The visible frame and side wall round a keyboard's keys.
- Datum: middle of the switch plate's top face, y to the rear.
- Plate: 287 x 96 x 1.5 mm, screwed down to the tray. Its outer 2 mm is free underneath along both ends, and on the long sides for 3 mm at x ±22.5, ±67.5 and ±112.5.
- Board under it: x ±142, y −47 to 48, from 5 to 6.6 mm below datum.
- Tray: its edge, 294.8 x 103.8 mm, lies 7.3 mm below datum in the middle and drops 2° to the rear. A lip on it is 1.1 thick and 1.8 high, 292 x 101 outside.
- Keycaps: they fill 284.9 x 94.4 mm; skirts are 5.5 mm above datum and travel 4 mm down.
- USB plug: body 12.35 x 6.5 mm, entering from the rear at x −9.2, 8.2 mm below datum.
- Load: the user lifts the 390 g keyboard by any edge.
- Depth at most 120 mm. 60,000 a year.

No screw should show, and the plate is already screwed down, so the plate holds the rim. Sixteen inner ribs each carry a lug that reaches 2 mm under the plate's edge. If one lug took all 3.8 N at its tip, 2.2 mm out, it would see 3.8 x 2.2 / 1.7 = 5 MPa, little for ABS. The same ribs fork over the tray's lip with 0.2 mm of play on each side.

The border is 4.4 mm wide. Solid, it would sink, so it is cored from below to a 2 mm top and a wall of 2.4 mm that thins downward. That suits injection-moulded ABS, with a side core for the upper part of the plug's port, 13.2 mm wide.

The opening is 288.2 x 97.2 mm at the top and narrows by 3° a side. Caps still clear it by over 1.1 mm when pressed, and at the lugs it centres the plate within 0.2 mm. The top stands 0.5 mm above the resting skirts. A flat land above the port takes the gate.

The model, in CadQuery:

```python
"""Rim."""

from math import cos, radians, sin, tan
import cadquery as cq

TILT, DECK_HEIGHT = 2, 14.3
DRAFT, RIB_DRAFT, STEEP_DRAFT = 1, 0.6, 3
LENGTH, WIDTH, CORNER = 297, 106, 5
RIM_Z, RIM_W, RIM_CHAMFER, WELL_R, WALL_DRAFT = 6, 4.4, 1.4, 1, 4
CHAMFER_Z = RIM_Z - RIM_CHAMFER
UNDERCUT = 7
BLEND = 3
FLOOR_Z, CREASE_Z = 1.5, 7  # above the desk
RIM_T, WALL_T = 2, 2.4  # the wall thins from its top downward
LIP_INSET, LIP_T, LIP_H, LIP_PLAY = 2.5, 1.1, 1.8, 0.2
RIM_RIB_T, RIM_RIB_PITCH, SIDE_RIBS, END_RIBS = 1.3, 45, 6, 2
LUG_L = 2
LUG_H = 3
BOARD_ROOM_INSET = 4.7
PORT_W, PORT_H, PORT_R = 13.2, 7.2, 1  # clears a USB Type-C plug body of 12.35 x 6.5
GATE_H = 2
PLATE_L, PLATE_W = 287, 96  # the rim's ribs centre it for the screws, with room at the rear for the gate's stub
PLATE_T = 1.5
BOARD_T = 1.6
BOARD_TOP = -5  # MX standard
BOARD_Z = BOARD_TOP - BOARD_T
SHELL_H = 3.26
PORT_X, PORT_Y, PORT_Z = -9.2, 48.2, BOARD_Z - SHELL_H / 2  # the middle of its mouth


def level(z):
    """The plane so far above the desk."""
    tilt = radians(TILT)
    return cq.Plane((0, 0, (z - DECK_HEIGHT) / cos(tilt)), (1, 0, 0), (0, sin(tilt), cos(tilt)))


def outline(inset):
    """Length, width and corner radius of a line that runs round the well, so far inside the case's edge."""
    return LENGTH - 2 * inset, WIDTH - 2 * inset, RIM_W + WELL_R - inset


def rectangle(length, width, radius=0):
    """A rectangle, with rounded corners if it has a radius."""
    sketch = cq.Sketch().rect(length, width)
    return sketch.vertices().fillet(radius) if radius else sketch


def drafted(plane, size, height, draft):
    """A block on the plane, which narrows away from it, or widens if the draft is negative."""
    length, width, radius = size
    step = abs(height) * tan(radians(draft))
    end = rectangle(length - 2 * step, width - 2 * step, radius - step if radius else 0)
    return (
        cq.Workplane(plane)
        .placeSketch(rectangle(length, width, radius), end.moved(cq.Location((0, 0, height))))
        .loft(ruled=True)
    )


def case_body():
    """The case's form below the rim's chamfer; its floor is level with the desk."""
    lean = (DECK_HEIGHT + CHAMFER_Z - CREASE_Z) * tan(radians(WALL_DRAFT))
    sections = [
        rectangle(LENGTH - 2 * step, WIDTH - 2 * step, CORNER).moved(plane.location)
        for plane, step in [
            (level(FLOOR_Z), UNDERCUT),
            (level(CREASE_Z), lean),
            (cq.Plane.XY((0, 0, CHAMFER_Z)), 0),
        ]
    ]
    return (
        cq.Workplane("XY")
        .placeSketch(*sections)
        .loft(ruled=True)
        .edges()
        .filter(lambda e: e.BoundingBox().zmax < CHAMFER_Z - 1 and abs(e.tangentAt(0.5).z) < 0.1)
        .fillet(BLEND)
    )


def well():
    """The rim's opening, which narrows down to the lugs under the plate."""
    return drafted(cq.Plane.XY((0, 0, RIM_Z)), outline(RIM_W), -RIM_Z - PLATE_T, STEEP_DRAFT)


def tray_lip(play=0):
    """The lip round the tray's edge, which stands inside the side wall, or the room for it."""
    plane, height = level(CREASE_Z), LIP_H + play
    return drafted(plane, outline(LIP_INSET - play), height, STEEP_DRAFT).cut(
        drafted(plane, outline(LIP_INSET + LIP_T + play), height, -STEEP_DRAFT)
    )


def port():
    """The opening for the Type-C plug's body, which widens outward."""
    mouth = cq.Plane((PORT_X, PORT_Y, PORT_Z), (1, 0, 0), (0, 1, 0))
    return drafted(mouth, (PORT_W, PORT_H, PORT_R), 40, -DRAFT)


def rib_pairs(size, spacing, counts):
    """Ribs under the rim, in rows on both sides of the well."""
    rib = drafted(cq.Plane.XY((0, 0, RIM_Z - RIM_T)), (*size, 0), -DECK_HEIGHT, RIB_DRAFT).val()
    return cq.Workplane("XY").rarray(*spacing, *counts).eachpoint(lambda loc: rib.moved(loc)).combine()


outside, inside, groove, opening = case_body(), well(), tray_lip(LIP_PLAY), port()

# each has a lug that the screwed plate holds down, and a fork over the tray's lip
side_in, side_out = PLATE_W / 2 - LUG_L, WIDTH / 2 - WALL_T + RIM_RIB_T / 2
end_in, end_out = PLATE_L / 2 - LUG_L, LENGTH / 2 - WALL_T + RIM_RIB_T / 2
ribs = (
    rib_pairs((RIM_RIB_T, side_out - side_in), (RIM_RIB_PITCH, side_in + side_out), (SIDE_RIBS, 2))
    .union(rib_pairs((end_out - end_in, RIM_RIB_T), (end_in + end_out, RIM_RIB_PITCH), (2, END_RIBS)))
    .cut(drafted(cq.Plane.XY((0, 0, -PLATE_T - LUG_H)), outline(BOARD_ROOM_INSET), -DECK_HEIGHT, -DRAFT))
    .cut(groove)
)

chamfered_top = drafted(cq.Plane.XY((0, 0, CHAMFER_Z)), (LENGTH, WIDTH, CORNER), RIM_CHAMFER, 45)
# a land for the gate, above the port
land = drafted(
    cq.Plane.XY((PORT_X, WIDTH / 2 - RIM_CHAMFER / 2, CHAMFER_Z)),
    (PORT_W, RIM_CHAMFER, 0),
    -GATE_H - 0.4,
    RIB_DRAFT,
)
# cored out from below
core = drafted(cq.Plane.XY((0, 0, RIM_Z - RIM_T)), outline(WALL_T), -DECK_HEIGHT, -RIB_DRAFT)
above_crease = cq.Workplane(level(CREASE_Z)).box(
    2 * LENGTH, 2 * WIDTH, 2 * DECK_HEIGHT, centered=(True, True, False)
)

rim = (
    outside.union(chamfered_top)
    .union(land)
    .cut(core)
    .union(ribs)
    .intersect(above_crease)
    .cut(inside)
    .cut(opening)
)

result = rim
```
